- Joins a scooter's deck to its folding steering column. Datum: pivot axis; x ahead, y up, angles from ahead.
- Two neck plates, 32.2 mm apart inside, turn on an 8 mm bolt and fold back 82 degrees.
- Three sprung 8 mm pins stand 5 mm out at radius 45: 84 degrees (right) and 64 (left) riding, 166 (right) folded. Each loads from the opposite face, behind an M10 x 0.75 plug.
- A 6 mm cross rod at radius 25 swings from 66 to 148 degrees and must stop 1 degree past each end.
- Deck: underside at y -27; M5 screws at x -125, 33 mm either side, and x -143, middle.
- Kickstand pivot at (-17, -45), tilted 28 degrees: 8 mm shoulder screw, M8 plunger, 5 mm stop pin.
- Load: 250 N fore and aft, 910 mm above the pivot, together with a rider of 1,000 N on the deck. With the rider at mid-deck, the front wheel bears about 410 N, 190 mm ahead of the pivot, but only about 70 N while the bar is pulled back. Salt and rain.
- 20,000 a year.

A pull back on the bar turns the block with 228 Nm. The rider's feet brace against it 927 mm below the bar, which over the 680 mm wheelbase takes 250 N x 927 / 680 = 341 N off the front wheel. The 70 N left there add 70 N x 0.19 m = 13 Nm, 241 Nm in all. At the foot's root, 71 mm behind the pivot, the two make about 236 + 18 = 254 Nm, so I forge it in 6061 and age it to T6. A forging die pays at 20,000 a year. It asks for 3 degrees of draft; faces, seats and bores are then machined.

The body is 32 mm thick, leaving 0.1 mm a side to the plates. Each pin slides in 15.8 mm of 8 mm hole, nearly two diameters, before the bore widens for its head and spring.

A 7 mm arc slot lets the rod swing, and its ends are the stops.

The foot is 84 mm wide and about 12 mm thick: 254,000 / 1,950 mm³ = 130 MPa, of 240. With the rider's whole weight right over the root, 275 N stay on the wheel, which makes 236 + 72 = 308 Nm and 158 MPa. A 5 mm radius eases the corner where it meets the body, yet local stress there will be higher and needs watching on samples.

The crest's radius is 56 mm. That leaves only 11 mm from a plug's centre to the edge, which I accept because a plug carries just its spring and a thumb.

The model, in CadQuery:

```python
"""Folding block."""

from math import asin, cos, degrees, radians, sin, tan
import cadquery as cq

WHEEL_R = 100
BOLT_HOLE = 8
DECK_T = 10
DECK_SLOPE = 8
DECK_BOW = 800
DECK_BOW_FROM = 190
FIXING_SIDE = 33
FIXING_LEAD = 18
FRONT_FIXING = 365
SEAT = -62
PIVOT, BLOCK_R, BLOCK_HALF, FOLD = (490, 100), 56, 16, 82
OVERRUN = 1  # the neck swings this far past each lock, so that the pins always drop in
BLOCK_BACK, BLOCK_ROOT, FORGE_DRAFT = 424, 5, 3
FOOT_TIP, FOOT_END, FOOT_LOW, FOOT_HALF, KEEL_LOW = 336, 440, 61, 42, 48
LOCK_R, RIGHT_LOCK, LEFT_LOCK, ROD_R, ROD_ANGLE, ARC_SLOT = 45, 84, 64, 25, 66, 7
PIN_HOLE = 8
PIN_BORE = 9.25
PIN_OUT = 5
PIN_HEAD_H = 2.5
PLUG_THREAD = 10
PLUG_L = 8
PLUG_TAP = 10.5
PLUG_FLANGE_H = 1.7
PLUG_SUNK = 0.3
PLUG_SEAT = 12.5
BUTTON_STROKE = PIN_OUT + 0.4
ROD_D = 6
STAND_PIVOT = (473, 55)
STAND_TILT = 28
STAND_SEAT_FROM = 443
STAND_UP = -80
STAND_HALF = 7
DETENT_R = 12
DETENT_ANGLE = 150
STOP_R = 22
STOP_D = 5
STOP_HOLE = 4.97
STOP_SUNK = 10
SHOULDER_SUNK = 5.6
STAND_TAP = 18.5
STAND_DRILL = 20.5


def polar(r, angle, centre=(0, 0)):
    return centre[0] + r * cos(radians(angle)), centre[1] + r * sin(radians(angle))


def from_pivot(points):
    return [(y - PIVOT[0], z - PIVOT[1]) for y, z in points]


SLOPE = radians(DECK_SLOPE)
FOOT_TOP = WHEEL_R + DECK_BOW_FROM * sin(SLOPE) + SEAT * cos(SLOPE) + DECK_BOW * (1 - cos(SLOPE))
FIXING_HOLES = [(0, -FIXING_SIDE), (0, FIXING_SIDE), (-FIXING_LEAD, 0)]  # the leading screw points to the deck's middle
LOCKS = [(RIGHT_LOCK, 1), (LEFT_LOCK, -1), (RIGHT_LOCK + FOLD, 1)]  # each pin's angle and side
STOP_ANGLE = STAND_UP - degrees(asin((STAND_HALF + STOP_D / 2) / STOP_R))
STAND_SEAT = cq.Plane(
    origin=(*from_pivot([STAND_PIVOT])[0], 0),
    xDir=(0, -sin(radians(STAND_TILT)), -cos(radians(STAND_TILT))),
    normal=(0, -cos(radians(STAND_TILT)), sin(radians(STAND_TILT))),
)


def rounded(outline, corners):
    """A closed outline with rounded corners, each given as (point, radius)."""
    face = cq.Face.makeFromWires(outline)
    for point, radius in corners:
        if radius:
            corner = min(face.Vertices(), key=lambda v: (v.Center() - cq.Vector(*point)).Length)
            face = face.fillet2D(radius, [corner])
    return face.outerWire()


def drafted(outline, half):
    """A prism from the middle plane up to half, where it has this outline."""
    return (
        cq.Workplane(obj=outline)
        .toPending()
        .offset2D(half * tan(radians(FORGE_DRAFT)), "intersection")
        .extrude(half, taper=FORGE_DRAFT)
    )


BLOCK_CREST = (48, 128)
BLOCK_SIDE = [(433, 91), (BLOCK_BACK - 1, 84), (BLOCK_BACK - 1, FOOT_TOP + 4), (416, FOOT_TOP - 2), (416, FOOT_LOW + 2), (STAND_SEAT_FROM + 1, FOOT_LOW), (453, KEEL_LOW), (497, KEEL_LOW), (505, 92)]
FOOT_SIDE = [(FOOT_TIP, FOOT_TOP + 1), (FOOT_TIP, FOOT_LOW + 5), (FRONT_FIXING - 4, FOOT_LOW), (FOOT_END, FOOT_LOW + 1), (FOOT_END, FOOT_TOP - 3), (418, FOOT_TOP - 2), (412, FOOT_TOP + 1)]
FOOT_PLAN = [(FOOT_TIP - 10, -1), (FOOT_TIP - 10, 4), (FRONT_FIXING - 7, FOOT_HALF), (418, FOOT_HALF), (FOOT_END + 4, 22), (FOOT_END + 4, -1)]


def block_forging():
    """Its foot has stock for the deck's seat."""
    start, size = BLOCK_CREST
    crest = [polar(BLOCK_R, start + size * t) for t in (0, 0.5, 1)]
    side_points = from_pivot(BLOCK_SIDE)
    side = (
        cq.Workplane()
        .moveTo(*crest[0])
        .threePointArc(crest[1], crest[2])
        .polyline(side_points, includeCurrent=True)
        .close()
        .val()
    )
    side_corners = [*zip(side_points, [10, 6, 0, 0, 0, 0, 5, 8, 0]), (crest[0], 8)]

    foot_points = from_pivot(FOOT_SIDE)
    foot = cq.Workplane().polyline(foot_points).close().val()
    plan = (
        cq.Workplane("XZ")
        .polyline([(y - PIVOT[0], x) for y, x in FOOT_PLAN])
        .close()
        .extrude(60)
        .edges("|Y")
        .edges(">Z")
        .fillet(20)
    )
    wings = drafted(rounded(foot, [(point, 2) for point in foot_points]), FOOT_HALF).intersect(plan)

    return drafted(rounded(side, side_corners), BLOCK_HALF).union(wings).mirror("XY", union=True)


def seat_cut():
    """The milled seat of the deck."""
    return (
        cq.Workplane(origin=(0, 0, -FOOT_HALF - 1))
        .polyline(from_pivot([(FOOT_TIP - 10, FOOT_TOP), (BLOCK_BACK, FOOT_TOP), (BLOCK_BACK, 90), (FOOT_TIP - 10, 90)]))
        .close()
        .extrude(2 * (FOOT_HALF + 1))
        .edges("|Z")
        .edges(">X")
        .edges("<Y")
        .fillet(BLOCK_ROOT)
    )


NECK_RANGE, ROD_SLACK = [-OVERRUN, FOLD + OVERRUN], degrees((ARC_SLOT - ROD_D) / 2 / ROD_R)
SLOT_ENDS = [ROD_ANGLE + NECK_RANGE[0] + ROD_SLACK, ROD_ANGLE + NECK_RANGE[1] - ROD_SLACK]
PIN_DEPTH = PLUG_SUNK + PLUG_L + BUTTON_STROKE + PIN_HEAD_H


def arc_slot():
    """The rod's slot around the pivot."""
    first, last = SLOT_ENDS
    middle = (first + last) / 2
    inner, outer = ROD_R - ARC_SLOT / 2, ROD_R + ARC_SLOT / 2
    return (
        cq.Workplane(origin=(0, 0, -BLOCK_HALF))
        .moveTo(*polar(outer, first))
        .threePointArc(polar(outer, middle), polar(outer, last))
        .threePointArc(polar(ARC_SLOT / 2, last + 90, polar(ROD_R, last)), polar(inner, last))
        .threePointArc(polar(inner, middle), polar(inner, first))
        .threePointArc(polar(ARC_SLOT / 2, first - 90, polar(ROD_R, first)), polar(outer, first))
        .close()
        .extrude(2 * BLOCK_HALF)
    )


def stand_hole(x, y, *steps):
    """A blind hole in the stand's seat, from its (diameter, depth) steps, with the end as a carbide drill leaves it."""
    points, level = [(0, 0)], 0
    for d, depth in steps:
        points += [(d / 2, -level), (d / 2, -depth)]
        level = depth
    points.append((0, -level - d / 2 * tan(radians(20))))
    hole = cq.Workplane("XZ").polyline(points).close().revolve(360, (0, 0, 0), (0, 1, 0))
    return cq.Workplane(obj=hole.val().moved(cq.Location(STAND_SEAT) * cq.Location((x, y, 0))))


block = block_forging().cut(seat_cut())
block = block.cut(cq.Workplane(origin=(0, 0, -FOOT_HALF)).circle(BOLT_HOLE / 2).extrude(2 * FOOT_HALF))
block = block.cut(arc_slot())

for angle, side in LOCKS:
    face = cq.Plane(origin=(*polar(LOCK_R, angle), -side * BLOCK_HALF), xDir=(1, 0, 0), normal=(0, 0, -side))
    for d, depth in [
        (PIN_HOLE, 2 * BLOCK_HALF),
        (PIN_BORE, PIN_DEPTH),
        (PLUG_THREAD, PLUG_TAP),  # M10 x 0.75
        (PLUG_SEAT, PLUG_SUNK + PLUG_FLANGE_H),
    ]:
        block = block.cut(cq.Workplane(face).circle(d / 2).extrude(-depth))

block = block.cut(
    cq.Workplane(STAND_SEAT)
    .center(0, STAND_SEAT_FROM - STAND_PIVOT[0])
    .box(60, 70, 20, centered=(True, False, False))
)
# M6 for the shoulder screw
block = block.cut(stand_hole(0, 0, (8, SHOULDER_SUNK), (6, STAND_TAP), (5, STAND_DRILL)))
# M8 for the ball plunger
block = block.cut(stand_hole(*polar(DETENT_R, DETENT_ANGLE), (8, STAND_TAP), (6.8, STAND_DRILL)))
block = block.cut(stand_hole(*polar(STOP_R, STOP_ANGLE), (STOP_HOLE, STOP_SUNK), (4.8, STOP_SUNK + 1)))

block = block.cut(
    cq.Workplane("XZ", origin=(FRONT_FIXING - PIVOT[0], FOOT_TOP + DECK_T - PIVOT[1], 0))
    .pushPoints(FIXING_HOLES)
    .circle(2.5)  # M5
    .extrude(30)
)

result = block
```
